Our trailer's drawbar hinges up and down on one cross pin. Please design it, for 30 trailers a year.

Along the pin's axis, from the clevis's outer face: a 6 mm aluminium cheek, a 24.4 gap that holds a 24 wide steel rod end, and another 6 mm cheek, 36.4 in all. All bores are 12 mm. The cheeks are 36 high, so heads and washers can be up to that across.

The bar swings 25 degrees each way all day, in rain and grit, and must stay free however hard the pin is tightened. Normal pull is up to 500 N. The worst case is the bar forced against its end stop: 200 N at the tip, 1.0 m away, against a stop face about 12 mm from the pin, so around 17 kN. It should come out with hand tools.

This is a shoulder pin, turned from stainless 303 because it works bare in the wet. The shank is 11.95 mm, for a running fit in the 12 mm bores.

The shank is 36.7 long, 0.3 more than the clevis. So the nut tightens against the pin's own shoulder and never squeezes the cheeks, and the hinge stays free at any torque. The end is M8, 14.8 long, enough for a 2 mm washer and a lock nut. A plain head, 24 across and 5 thick, holds the other side. It has no flats, so grips must hold it while the nut is turned.

At the stop, 17 kN in double shear gives 17 000 / (2 x 112) = 76 MPa, which the steel takes. Bending is the open point. If the load spread evenly over rod and cheeks, the pin would pass its yield; with gaps of only 0.2 mm a side it should crowd towards the faces and bend the pin less. That has to be proved by a test.

The model, in build123d:

```python
"""Pitch pin."""

from functools import cache
from build123d import *

PITCH_PIN = 12
CHEEK_T = 6
SPIGOT_FLATS = 24.4


def turn_profile(points, mode=Mode.ADD):
    """Revolves an outline of (radius, z) about z, in the piece being built."""
    revolve(Face(Wire.make_polygon([(r, 0, z) for r, z in points])), Axis.Z, mode=mode)


PITCH_GRIP = SPIGOT_FLATS + 2 * CHEEK_T
PITCH_SHOULDER = PITCH_GRIP + 0.3  # longer than the clevis is wide: the nut tightens on it, and the hinge stays free


@cache
def make_pitch_pin():
    r, end = PITCH_PIN / 2 - 0.025, -PITCH_SHOULDER
    with BuildPart() as pin:
        turn_profile([(0, 5), (11, 5), (12, 4), (12, 0), (r, 0), (r, end + 0.3), (r - 0.3, end), (4, end), (4, end - 14), (3.2, end - 14.8), (0, end - 14.8)])
    return pin.part


result = make_pitch_pin()
```
